Beside a TIG torch, an 8 mm brass tube leads the filler wire to the arc; it must be held firmly but slide lengthwise for adjustment. Take the tube's axis as datum. A bracket on the torch offers a flat face in the plane of both axes, 24 high, with four M3 threads: two columns, 17 and 26 from the datum toward the torch, each with holes 13 apart. The bracket ends 13 from the datum. Toward the torch its face is flat as far as 30.5 from the datum, where a 3.5 mm fillet rises to a shoulder at 34. If the wire jams, the drive can push along the tube with about 270 N. Spatter and heat come from below, and the fitter reaches the clamp from the side away from the torch. The annual requirement is 300.

Apart from the ends and the screw holes, every surface runs parallel to the tube, so the clamp is one profile milled from 6061-T6 plate, 24 high to match the bracket, and anodised.

A leaf 7 thick lies on the bracket's face, with four 3.4 mm holes. Past the bracket's end it thickens into a block, 15 across, round an 8.1 mm hole. The block starts 7.5 from the tube's axis, so it clears the bracket by 5.5. A 3.5 mm fillet joins it to the leaf.

Two M4 screws, 14 apart, press on the tube from the outer side, where the fitter can reach them. They have about 5 mm of thread. At 1 kN each, with friction of 0.15 under the screws and behind the tube, they hold 2 × 1,000 × 0.3 = 600 N against the 270. Loosened, they let the tube slide without disturbing the bracket.

The model, in build123d:

```python
"""Guide clamp. The tube's axis is at x = 200, y = 0, and the torch lies toward -x. z grows toward the arc, from 230 to 254 in the clamp, so UP here is down at work."""

import math
from dataclasses import dataclass
from build123d import *

UP = (0, 0, 1)
REAR = (1, 0, 0)
FRONT = (-1, 0, 0)
FAR = (0, 1, 0)
NEAR = (0, -1, 0)
CENTRE = ((0, 0),)
PITCH = {3: 0.5, 4: 0.7, 5: 0.8, 6: 1.0, 8: 1.25, 10: 1.5, 12: 1.75}
CLEARANCE = {3: 3.4, 4: 4.5, 5: 5.5, 6: 6.6, 8: 9, 10: 11, 12: 13.5}
DRILL_POINT = 140


def facing(way, x=0, y=0, z=0):
    """The plane through a point that looks that way; its first axis is x, or y where it looks along x."""
    return Plane((x, y, z), x_dir=FAR if way in (REAR, FRONT) else REAR, z_dir=way)


def polar(radius, angle):
    return radius * math.cos(math.radians(angle)), radius * math.sin(math.radians(angle))


def bolt_circle(pcd, count, start=0):
    return tuple(polar(pcd / 2, start + 360 * k / count) for k in range(count))


def corners(length, width):
    return tuple((u * length / 2, v * width / 2) for u, v in ((1, 1), (-1, 1), (-1, -1), (1, -1)))


@dataclass(frozen=True)
class Holes:
    """Like holes in one face. depth is that of the thread or the full diameter; seat is a counterbore (diameter, depth), sunk a countersink's diameter."""

    plane: Plane
    spots: tuple
    d: float
    depth: float
    pitch: float = 0
    through: bool = False
    seat: tuple = (0, 0)
    reamed: bool = False
    sunk: float = 0

    @property
    def drill_d(self):
        return round(self.d - self.pitch + 0.01, 1)

    @property
    def drill_depth(self):
        return self.depth + (0 if self.through else 3 * self.pitch + 1.5 * self.reamed)

    def places(self, above=0):
        """Where the screws' heads bear, that far above the face or the counterbore's floor."""
        return [self.plane.location * Pos(u, v, above - self.seat[1]) for u, v in self.spots]

    def threads(self):
        point = lambda *p: tuple(self.plane.from_local_coords(p))
        return [{"male": False, "d": self.d, "pitch": self.pitch, "from": point(u, v, -self.seat[1]), "to": point(u, v, -self.depth)} for u, v in self.spots]


def tapped(plane, spots, size, depth, pitch=None, **more):
    return Holes(plane, spots, size, depth, pitch or PITCH[size], **more)


def clear(plane, spots, size, depth, **more):
    return Holes(plane, spots, CLEARANCE[size], depth, through=True, **more)


def turned(profile, plane=Plane.XY):
    """The solid that a profile of (radius, height) sweeps round the plane's normal."""
    outline = Face(Wire.make_polygon([(r, 0, z) for r, z in profile]))
    return Solid.revolve(outline, 360, Axis.Z).moved(plane.location)


def drill(*patterns):
    for h in patterns:
        tip = h.drill_depth + h.drill_d / 2 / math.tan(math.radians(DRILL_POINT / 2))
        mouth = [(0, 0), (h.seat[0] / 2, 0), (h.seat[0] / 2, -h.seat[1]), (h.d / 2, -h.seat[1])] if h.seat[0] else [(0, 0), (h.d / 2, 0)]
        if h.sunk:
            mouth = [(0, 0), (h.sunk / 2, 0), (h.d / 2, (h.d - h.sunk) / 2)]
        pilot = [(h.drill_d / 2, -h.depth)] if h.pitch else []
        point = [(h.drill_d / 2, -h.drill_depth)] if h.drill_depth > h.depth else []
        end = [(0, -h.depth)] if h.through else [*pilot, *point, (0, -tip)]
        add([turned([*mouth, (h.d / 2, -h.depth), *end], Plane(h.plane.location * Pos(u, v))) for u, v in h.spots], mode=Mode.SUBTRACT)


def wrapped(circles, inset=0, plane=Plane.XY):
    """The outline of arcs and tangents round circles (x, y, radius), taken anticlockwise; a negative radius is a hollow."""
    rounds = [(Vector(x, y), r - inset) for x, y, r in circles]
    ways = []
    for (a, ra), (b, rb) in zip(rounds, rounds[1:] + rounds[:1]):
        along, lean = (b - a).normalized(), (ra - rb) / (b - a).length
        ways.append(along * lean + Vector(along.Y, -along.X) * math.sqrt(1 - lean**2))
    edges = []
    for k, ((a, ra), (b, rb)) in enumerate(zip(rounds, rounds[1:] + rounds[:1])):
        come, go = ways[k - 1], ways[k]
        edges += [Edge.make_tangent_arc(a + come * ra, Vector(-come.Y, come.X), a + go * ra), Edge.make_line(a + go * ra, b + go * rb)]
    return Face(Wire(edges)).moved(plane.location)


GUIDE_X = 200
GUIDE_D = 8
CLAMP_Z, CLAMP_HEIGHT, CLAMP_LEAF = 230, 24, 7
CLAMP_MIDDLE = CLAMP_Z + CLAMP_HEIGHT / 2
GUIDE_CLAMP_PLAN = ((171, -6, 1), (205, -3, 4), (205, 4, 4), (196, 4.5, 3.5), (189, 3.5, -3.5), (171, -1, 1))
CLAMP_THREADS = tapped(facing(NEAR, 178.5, 0, CLAMP_MIDDLE), corners(9, 13), 3, 8, through=True)
CLAMP_SCREWS = clear(CLAMP_THREADS.plane.offset(CLAMP_LEAF), CLAMP_THREADS.spots, 3, CLAMP_LEAF)
GUIDE_HOLE = Holes(facing(UP, GUIDE_X, 0, CLAMP_Z + CLAMP_HEIGHT), CENTRE, GUIDE_D + 0.1, CLAMP_HEIGHT, through=True)
GUIDE_SCREW_THREADS = tapped(facing(REAR, GUIDE_X + 9, 0, CLAMP_MIDDLE), bolt_circle(14, 2, 90), 4, 6, through=True)

with BuildPart() as clamp:
    extrude(wrapped(GUIDE_CLAMP_PLAN, plane=facing(UP, z=CLAMP_Z)), CLAMP_HEIGHT)
    drill(GUIDE_HOLE, CLAMP_SCREWS, GUIDE_SCREW_THREADS)

result = clamp.part
```
